In the mouth of a fire nozzle this piece sets the flow, and a firefighter changes it by hand without tools. Distances in mm forward from the mouth's metering edge.
- Metering edge: 59 across; from there the mouth opens at 60° to the axis.
- Fixed stem on the axis: 11.9 across, ending at 20.6, with a 5 mm cross pin, 24 long, at 13.2.
- A spring round the stem, 16 across, pushes forward; at the largest flow its front end is at -28.4.
- Three ring gaps are wanted: 625, 950 and 1,265 mm².
- The setting must not creep: water pushes forward with 2 kN.
- Wet, gritty water.
- 300 a year.

Water and spring both push this piece forward, so the fixed pin can hold it from the front. Three grooves across the face, 60° apart, let the pin lie at three depths. At 7.9, 5.7 and 3.5 mm the cone stands 8.4, 6.2 and 4.0 off the mouth, which gives the three gaps. To change the flow one shuts the water off, presses the baffle in, turns it and lets go. With the water running, 2 kN is too much for a hand, which must stay out of the jet. Even the deepest groove comes free of the pin before the cone touches the mouth.

The groove flanks rise at 45° to ridges, so a half-turned baffle slides home. Their floors are rounded to the pin's radius and bear along its length.

The back is a cone at 60° to the axis, parallel to the mouth, and 62 across to cover the 59 edge. A hub of 18 reaches back to the spring and guides the 12 mm bore along the stem. It is turned from 6061 and anodised; the grooves are milled.

CAD program (CadQuery, mm):

```python
"""Baffle. Its front face lies on z = 0, and z points forward; at the largest flow this face stands 18.6 forward of the mouth's metering edge.

LIP_Z, THROAT_Z, BAFFLE_FROM and BAFFLE_TO count from the nozzle's rear end, 200.4 behind the metering edge.
"""

import math
import cadquery as cq

SLIDE_D = 84
LIP_Z = 207
THROAT_D = 50
FOG_ANGLE = 60
FOG_SLOPE = 0.5 / math.tan(math.radians(FOG_ANGLE))  # rise of the lip's cone for each mm of diameter
THROAT_Z = LIP_Z - (SLIDE_D - 2 - THROAT_D) * FOG_SLOPE  # where the lip's cone would meet the throat
STEM_D = 12
BAFFLE_D, BAFFLE_FROM, BAFFLE_TO, BAFFLE_HUB = 62, 172, 219, 18
BAFFLE_LIFT = 8.4  # off its seat at 40 L/s
DIAL_DEPTHS, DIAL_L = (7.9, 5.7, 3.5), 25  # grooves for 40, 30 and 20 L/s at 8 bar: gaps of 1,265, 950 and 625 mm2
PIN_D = 5
DIAL_POINT = PIN_D / 2 * (math.sqrt(2) - 1)  # the flanks of a groove meet so far under its floor
BAFFLE_CONE = THROAT_Z + BAFFLE_LIFT - BAFFLE_TO - THROAT_D * FOG_SLOPE  # apex of the baffle's back
BAFFLE_OUT = [(BAFFLE_HUB, BAFFLE_FROM - BAFFLE_TO), (BAFFLE_HUB, BAFFLE_CONE + BAFFLE_HUB * FOG_SLOPE), (BAFFLE_D, BAFFLE_CONE + BAFFLE_D * FOG_SLOPE),
              (BAFFLE_D, -2.5), (BAFFLE_D - 5, 0)]


def half_section(outside, inside):
    """Half of a turned piece's section, from outlines of (diameter, z)."""
    return cq.Workplane("XZ").polyline([(d / 2, z) for d, z in outside + inside[::-1]]).close()


def dial_groove(depth):
    """Round-bottomed, so that the pin beds along its length. Its flanks rise to ridges, from which the pin slides home."""
    flank = depth + DIAL_POINT
    bed = PIN_D / 2 / math.sqrt(2)  # half the width of the round bottom
    groove = (
        cq.Workplane("YZ")
        .moveTo(-flank - 1, 1)
        .lineTo(-bed, bed - flank)
        .threePointArc((0, -depth), (bed, bed - flank))
        .lineTo(flank + 1, 1)
        .close()
        .extrude(DIAL_L / 2, both=True)
    )
    for x in (DIAL_L / 2, -DIAL_L / 2):
        end = (
            cq.Workplane("YZ", origin=(x, 0, 0))
            .moveTo(0, 1)
            .lineTo(flank + 1, 1)
            .lineTo(bed, bed - flank)
            .tangentArcPoint((0, -depth), relative=False)
            .close()
            .revolve(180, (0, 0, 0), (0, -x, 0))
        )
        groove = groove.union(end)
    return groove


baffle = half_section(BAFFLE_OUT, [(STEM_D, BAFFLE_FROM - BAFFLE_TO), (STEM_D, 0)]).revolve(360, (0, 0, 0), (0, 1, 0))
for k, depth in enumerate(DIAL_DEPTHS):  # the pin lies in one of them, whose depth sets the flow
    baffle = baffle.cut(dial_groove(depth).rotate((0, 0, 0), (0, 0, 1), 60 * k))

result = baffle
```
